- Divides the cutting chamber of a laser cutter from the bay behind it, which holds a 25 kV laser tube and its water hoses.
- Datum: top of the deck, and inside of the left side wall.
- It closes the full width, 1,147.6, and the height from deck to roof, 240.8.
- The laser beam, 5 to 7 across, passes through at 68.8 across and 132 up. Alignment may shift it a few millimetres.
- A strip lamp hangs on the chamber side, held at 235.8 and 811.8 across, 202 up.
- Earth leads are screwed on with M4 from the tube's side at (118.8, 207), (38.8, 42) and (1,108.8, 42).
- The roof strip above carries the lid's hinges: at most about 500 N downward.
- Longest fold in the shop: 1,250.
- 300 a year.

This is a partition first and a support second. Over the middle 750 of width, 500 N on 1.2 sheet is only 0.6 MPa. Sheet this thin buckles long before it yields, but at 240.8 high, and counted as hinged at deck and roof, it does so only at about 4.7 MPa, so 1.2 DC01 is enough. What a long thin sheet lacks is a stiff, weldable top edge. I fold a 15 mm flange to the rear, which lies flat under the roof. That one fold is 1,147.6 long, within the shop's 1,250.

The beam hole is 30. With a 7 mm beam in the middle it leaves 11.5 all round for alignment, and it stays small enough to hold back most of the smoke.

The lamp gets two 3.2 pilot holes for sheet-metal screws. The three earth points get 5.4 holes for pressed-in M4 nuts, as 1.2 sheet is too thin to tap for a screw that has to stay tight. All holes are cut with the outline by laser. The wall is powder coated after welding, with the earth points masked so that the tags touch bare steel.

The model, in CadQuery:

```python
"""Tube wall, drawn where it stands in the cabinet: x from the outside of the left side wall, y from the cabinet's front, z from the ground. The brief's datum is at x = 1.2, z = 758."""

import cadquery as cq

WIDTH = 1150
HEIGHT = 1000
SKIN = 1.2
CLINCH = {3: (4.2, 6.3, 1.5), 4: (5.4, 7.9, 2), 5: (6.4, 8.7, 2), 6: (8.7, 11, 4)}  # self-clinching nuts: hole, body, height
TAPPING_PILOT = 3.2  # for 4.2 sheet-metal screws
LEFT_X, RIGHT_X = 150, 900  # sides of the lid's opening, on which the lamp is centred
MID_X = (LEFT_X + RIGHT_X) / 2
FLANGE = 15
DECK_Z = 758
WALL_Y = 650
RAY_Z = 890
RAY_X = 70
LAMP_L, LAMP_Z = 560, 960
WALL_BOND = (120, 965)
COVER_BONDS = [(40, 800), (WIDTH - 40, 800)]
BEND = 2 * SKIN  # the rolled corner's outer radius

top = HEIGHT - SKIN
wall = (
    cq.Workplane("YZ", origin=(SKIN, 0, 0))
    .moveTo(WALL_Y + FLANGE, top)
    .lineTo(WALL_Y + BEND, top)
    .tangentArcPoint((-BEND, -BEND))
    .lineTo(WALL_Y, DECK_Z)
    .lineTo(WALL_Y + SKIN, DECK_Z)
    .lineTo(WALL_Y + SKIN, top - BEND)
    .tangentArcPoint((BEND - SKIN, BEND - SKIN))
    .lineTo(WALL_Y + FLANGE, top - SKIN)
    .close()
    .extrude(WIDTH - 2 * SKIN)
)

front = cq.Workplane("XZ", origin=(0, WALL_Y, 0))
wall = wall.copyWorkplane(front).pushPoints([(RAY_X, RAY_Z)]).hole(30, SKIN)  # for the beam
wall = wall.copyWorkplane(front).pushPoints([WALL_BOND, *COVER_BONDS]).hole(CLINCH[4][0], SKIN)
wall = (
    wall.copyWorkplane(front)
    .pushPoints([(MID_X + side * (LAMP_L + 16) / 2, LAMP_Z) for side in (-1, 1)])
    .hole(TAPPING_PILOT, SKIN)
)

result = wall
```
